- Brings light from LEDs inside a car charger's control box to its top face, as three arcs that show the charging state.
- Datum: the arcs' centre, on the underside of the lid's roof.
- The roof is 3.5 mm thick with a 0.5 mm film on top. Both are pierced by three arc slots between radii 6.85 and 11.15 mm. Bridges 3.1 mm wide part the slots, at 105, 225 and 345 degrees.
- Two stiffening beams under the roof have their near faces 14.7 mm either side of the centre. The LED board lies 8 mm below the roof's underside.
- A car tyre may press on the top face with 0.22 MPa.
- Outdoors, -25 to +50 °C. Rain must not enter here.
- 20,000 a year.

Three separate lenses would mean three parts to place and seal, so one disc carries all three arcs. It is injection moulded in PC, which passes light and stands knocks in the cold.

The arcs run from radius 7 to 11 mm, which leaves 0.15 mm round them in the slots. They rise 4 mm, through roof and film, and end flush, so dirt finds no pocket. A draft of 0.6 degrees matches the slots.

The disc is 28 mm across and 1.2 mm thick. It clears the beams by 0.7 mm a side and gives a bonding ledge 2.8 mm wide outside the arcs, plus the middle. A tyre pushes the arcs inward, against the bond: 0.22 MPa on 185 mm2 is 41 N, over 413 mm2 of adhesive only 0.1 MPa. The bond is also the seal. The gate sits on the disc's hidden edge.

Solid arcs would not mould soundly. They would be 4 mm wide and 5.2 mm deep with the disc, and fed through its 1.2 mm. Cooling time goes with thickness squared, so the disc would freeze some eleven times sooner and the arcs couldn't be packed: their tops would sink, or voids show when they are lit. So each arc is cored from below with a groove 1.6 mm wide and 4 mm deep that stops 1.2 mm short of the arc's ends. That leaves 1.2 mm at the sides, ends and top, and takes nothing from the bond.

The part in build123d (millimetres):

```python
"""Light ring."""

from math import radians, tan
from build123d import *

DRAFT, PIN_DRAFT = 1, 0.6
BOX_H = 50
CEILING = 46
RING_R, RING_W, RING_GAP, RING_TURN, RING_FLANGE_D = 11, 4, 3.4, 105, 28
LENS_FLANGE = 1.2
ADD = Mode.ADD
CUT = Mode.SUBTRACT
STANDING = (Align.CENTER, Align.CENTER, Align.MIN)


def post(d, root, tip, at=((0, 0),), mode=ADD, draft=PIN_DRAFT):
    """Round posts or cored holes along z, d across at the tip and wider at the root."""
    radii = (d / 2 + abs(tip - root) * tan(radians(draft)), d / 2)
    with Locations([(x, y, min(root, tip)) for x, y in at]):
        if draft:
            Cone(*(radii if tip > root else radii[::-1]), abs(tip - root), align=STANDING, mode=mode)
        else:
            Cylinder(d / 2, abs(tip - root), align=STANDING, mode=mode)


def pad(outline, root, tip, mode=ADD, draft=DRAFT):
    """A pad or pocket along z that has the outline at its root and narrows toward its tip."""
    for face in outline.moved(Pos(0, 0, root)).faces():
        facing = face if face.normal_at().Z * (tip - root) > 0 else -face
        extrude(facing, abs(tip - root), taper=draft, mode=mode)


def arcs(play=0):
    with BuildSketch() as ring:
        Circle(RING_R + play)
        Circle(RING_R - RING_W - play, mode=CUT)
        with PolarLocations(RING_R, 3, RING_TURN):
            Rectangle(RING_R, RING_GAP - 2 * play, mode=CUT)
    return ring.sketch


with BuildPart() as ring:
    post(RING_FLANGE_D, 0, -LENS_FLANGE)
    pad(arcs(), 0, BOX_H - CEILING, draft=PIN_DRAFT)
    pad(arcs(-LENS_FLANGE), -LENS_FLANGE, BOX_H - CEILING - LENS_FLANGE, CUT, PIN_DRAFT)  # cores the arcs to walls as thick as the disc

result = ring.part
```
